Two M4 screws, 70 mm apart, clamp the ends of a group of brake resistors, and this part joins them electrically. It is squeezed between 8 mm round spacers and carries pulses of up to 5.7 A at up to 190 °C. At one end of the pack an earthed hexagon post, 5.8 mm over its corners, stands midway between the screws, its axis 10.5 mm to one side of their line; bare live metal must keep 5.5 mm from it. Each card takes two, one at either end of the pack, so 4,000 a year.

A plain strip is nearly enough: 81 x 9 x 1.2 mm, with two 4.5 mm holes at 70 mm, wide enough for the 8 mm spacers to seat fully. But its edge would come within 3.1 mm of the earthed post.

So a round bite of 8.6 mm radius, centred on the post's axis, is cut from the edge, which leaves 5.7 mm of air at the post's corners. The same bite on the other edge makes the bar symmetrical: it can't be fitted the wrong way round, and one part serves both ends. The neck between the bites is 3.8 mm wide, or 4.6 mm², and carries 5.7 A at 1.3 A/mm².

C260 brass sheet is laser-cut to this outline without a die, then tumbled to take off the burrs. Nickel plating suits contact faces that run too hot for tin.

The model, in CadQuery:

```python
"""Resistor bar."""

import cadquery as cq

CLEAR = {2.5: 2.8, 3: 3.4, 4: 4.5, 5: 5.5}
RES_X = (130, 200)
RES_Y = (71.5, 222.5)
BAR_W, BAR_T, BAR_END, BAR_RELIEF = 9, 1.2, 5.5, 8.6
BAR_HOLES = RES_X[1] - RES_X[0]
COVER_ROWS = (6.5, 233)

relief_y = COVER_ROWS[1] - RES_Y[1]

result = (
    cq.Workplane("XY")
    .rect(BAR_HOLES + 2 * BAR_END, BAR_W)
    .extrude(BAR_T)
    .faces(">Z")
    .workplane(origin=(0, 0, BAR_T))
    .pushPoints([(-BAR_HOLES / 2, 0), (BAR_HOLES / 2, 0)])
    .hole(CLEAR[4])
    .faces(">Z")
    .workplane(origin=(0, 0, BAR_T))
    .pushPoints([(0, -relief_y), (0, relief_y)])
    .circle(BAR_RELIEF)
    .cutThruAll()  # keeps 5.5 mm of air to the earthed post, either way round
)
```
